Under the camera of a small quadcopter goes a support that must keep rotor vibration of 600 to 920 Hz out of the picture. Positions are from the craft's centre at floor level, y forward. The 3 g camera, 14 mm wide and 12.4 mm high, is centred at (0, 29.4, 34.5) and looks 25° up. Side pieces whose inner faces are 13.7 mm apart are fixed to this support by 2 mm thread-forming screws, on a cross axis 8 mm below the lens axis and 0.8 mm behind the camera's centre. These side pieces, the cheeks, also hold a second bar over the camera, with its underside 6.05 mm above the lens axis. Cheeks and upper bar have soft bands of their own to the craft, which help to carry the camera. The support stands on a plastic eye, 3.5 mm across, with its top at (0, 26.5, 13) and a pilot hole for a 1.4 mm screw driven from above before the camera is fitted. The maker cannot print soft plastics. 1,500 a year are needed.

To filter the rotors, the camera must swing well below 600 Hz, so the support is soft: TPU, moulded because the shop cannot print it.

A bar 13.7 mm wide, 4.2 mm deep and 3.75 mm high lies under the camera. Its top is 6.05 mm below the lens axis, 0.15 mm inside the camera's outline, so it presses on the camera and leaves no rattle. A 1.6 mm hole runs through it for the side screws.

From the bar a band 1 mm thick and 4.5 mm wide loops forward and back to the foot. The loop gives about 22 mm of spring where a straight strut would have 13 mm. It also leaves the foot's screw open from above.

The foot is 5.2 mm across and 1.1 mm thick, with a 1.6 mm hole. The piece leaves the mould sideways, with 1° of draft on the bar, and a pin forms the hole in the foot.

The part in CadQuery (millimetres):

```python
"""Camera cradle. The bar under the camera, on a spring loop to the front eye. It is screwed down first, with nothing over its screw."""

import cadquery as cq

DRAFT = 1
MOTOR_XY = 26.5
M14_CLEAR = 1.6
M2_PILOT = 1.6
MOUTH_Z = 7.5
BAR_H = 5.5
EYE_TOP = MOUTH_Z + BAR_H
CAMERA_TILT = 25
CAMERA_AT = cq.Location((0, 29.4, 34.5), (1, 0, 0), CAMERA_TILT)
CAMERA_W = 14
CAMERA_H = 12.4
CRADLE_H, CRADLE_BACK, CRADLE_FRONT = 19.6, -3, 1.2
CRADLE_GRIP = 0.3  # the window between bars and cheeks is so much smaller than the camera
CRADLE_W, WINDOW_H = CAMERA_W - CRADLE_GRIP, CAMERA_H - CRADLE_GRIP
SIDE_SCREW_Y = -0.8
SIDE_SCREW_Z = 8
BAND_T, BAND_W = 1, 4.5  # the mount's bands
FOOT_D, FOOT_T = 5.2, 1.1  # and their feet
LOOP = [(32.6, 25.8), (37, 23.9), (39, 19.1), (37.4, 15.1), (33, 13.7), (MOTOR_XY + 1, EYE_TOP + FOOT_T / 2)]


def band(points, tangents):
    """A band of the mount, bent in the centre plane."""
    path = cq.Edge.makeSpline([cq.Vector(*p) for p in points], [cq.Vector(*t).normalized() for t in tangents])
    outer, inner = [
        [
            (path.positionAt(k / 12) + path.tangentAt(k / 12).cross(cq.Vector(0, 0, way * BAND_T / 2))).toTuple()[:2]
            for k in range(13)
        ]
        for way in (1, -1)
    ]
    return (
        cq.Workplane("YZ")
        .spline(outer)
        .lineTo(*inner[-1])
        .spline(inner[::-1])
        .close()
        .extrude(BAND_W / 2, both=True)
    )


def cradle_bar(way):
    """The bar over the camera (way 1) or under it (-1), in the camera's frame."""
    profile = cq.Sketch().rect(CRADLE_FRONT - CRADLE_BACK, (CRADLE_H - WINDOW_H) / 2).vertices().fillet(0.5)
    return (
        cq.Workplane("YZ")
        .center((CRADLE_BACK + CRADLE_FRONT) / 2, way * (CRADLE_H + WINDOW_H) / 4)
        .placeSketch(profile)
        .extrude(CRADLE_W / 2, both=True, taper=DRAFT)
    )


def side_screw_axis(way):
    return CAMERA_AT * cq.Location((0, SIDE_SCREW_Y, way * SIDE_SCREW_Z), (0, 1, 0), 90)


foot = (
    cq.Workplane("XY", origin=(0, MOTOR_XY, EYE_TOP))
    .circle(FOOT_D / 2)
    .circle(M14_CLEAR / 2)
    .extrude(FOOT_T)
)
side_screw = cq.Workplane(cq.Plane(side_screw_axis(-1))).circle(M2_PILOT / 2).extrude(CRADLE_W, both=True)

result = (
    cq.Workplane(obj=cradle_bar(-1).val().moved(CAMERA_AT))
    .union(band(LOOP, [(1, -0.2), (-1, 0)]))
    .union(foot)
    .cut(side_screw)
)
```
